The steered drive unit of an AGV turns ±90° under a fixed plate. If control fails, something solid must stop it before its cables tear. One part, used three times, should do this: once on the turning unit, and at two places on the plate. That makes 120 a year.

- The turning unit's top face and the plate's underside are 58 mm apart.
- All three places lie 225 mm from the steering axis, each with an M8 thread along that axis. The fixed ones are at ±106° from the moving one's straight-ahead position.
- Limit switches at ±94° must act before contact. Their noses stand 6 mm below the plate.
- The moving part must pass under those switches without touching the plate.
- Peak steering torque is 400 N m, and full steering speed is 53° a second.
- Indoors, dry, with floor dust.

A round sleeve clamped by a screw needs no alignment and works the same on both faces. It is turned from C45 bar and zinc-plated: 24 mm outside, 9 mm bore, 42 mm long.

The length comes from the 58 mm gap. With an 8 mm screw head on its end, each sleeve leaves 8 mm to the opposite face, and the moving and fixed sleeves overlap by 26 mm. The moving screw's head passes 2 mm under the switches.

The diameter sets the angle of contact. Two 24 mm sleeves on a 225 mm radius touch when they are 6.1° apart, so the unit stops at 99.9°, well after the switches at 94°.

At peak torque the push is 400 / 0.225 = 1.8 kN. Taken at the middle of the overlap, 29 mm from the root, it bends the sleeve with 52 N m, which is 39 MPa. The wide foot also helps the screw's clamping force keep the joint closed.

That is the steady push only. At full steering speed the sleeves meet at 0.21 m/s, and the blow can be harder; it isn't worked out here. Before release, a unit must be run into both stops at full speed, and the sleeves and screws checked for bending and slip.

The screw's seat sets the chamfers of the bore. The head's bearing face may be only 12.3 mm across. A 1 mm chamfer, as on the outer edges, would open the bore to 11 mm and leave 24 mm². A class 8.8 screw tightened to 17 kN would press on that with about 700 MPa, the limit for C45, so the seat could settle and the screw lose its grip. The chamfers at both ends of the bore are therefore 0.3 mm, which leaves 46 mm² and about 370 MPa. They still clear the fillet under the head, which may be 9.2 mm across.

The part in build123d (millimetres):

```python
"""Stop dog."""

from math import acos, sin, tan
from build123d import *

PLAN = Plane.XY
END = Plane.XZ
CLEARANCE = {3: 3.4, 4: 4.5, 5: 5.5, 6: 6.6, 8: 9, 10: 11, 12: 13.5}
DOG_L = 42


def eased(corners):
    """For each corner (u, v), (u, v, radius) or (u, v, -chamfer): where its edge ends, the middle of its arc, and where the next edge starts."""
    points = [Vector(*c[:2]) for c in corners]
    for k, corner in enumerate(corners):
        here, size = points[k], corner[2] if len(corner) > 2 else 0
        back, on = (points[k - 1] - here).normalized(), (points[(k + 1) % len(points)] - here).normalized()
        if size > 0:
            half = acos(back.dot(on)) / 2
            yield here + back * (size / tan(half)), here + (back + on).normalized() * (size / sin(half) - size), here + on * (size / tan(half))
        else:
            yield here - back * size, None, here - on * size


def outline(*corners):
    """A face through corners, rounded or chamfered as they say."""
    bits, edges = list(eased(corners)), []
    for (start, middle, end), following in zip(bits, bits[1:] + bits[:1]):
        if middle is not None:
            edges.append(Edge.make_three_point_arc(start, middle, end))
        edges += [Edge.make_line(a, b) for a, b in ((start, start if middle is not None else end), (end, following[0])) if (b - a).length > 1e-6]
    return Face(Wire(edges))


def turned(profile, mode=Mode.ADD, at=PLAN):
    """A profile of (radius, height) about the z of a plane."""
    revolve(at.location * (END * outline(*profile)), Axis(at.origin, at.z_dir), mode=mode)


def sleeve(bore, outside, length, chamfer=0.5, mouth=None):
    """The bore's chamfers are like the outer ones, unless mouth gives their size."""
    mouth = chamfer if mouth is None else mouth
    return [(bore / 2, 0, -mouth), (outside / 2, 0, -chamfer), (outside / 2, length, -chamfer), (bore / 2, length, -mouth)]


SEAT_CHAMFER = 0.3  # small, to leave the screw's head a wide seat
STOP_DOG = sleeve(CLEARANCE[8], 24, DOG_L, 1, SEAT_CHAMFER)
profile = STOP_DOG

with BuildPart() as piece:
    turned(profile)

result = piece.part
```
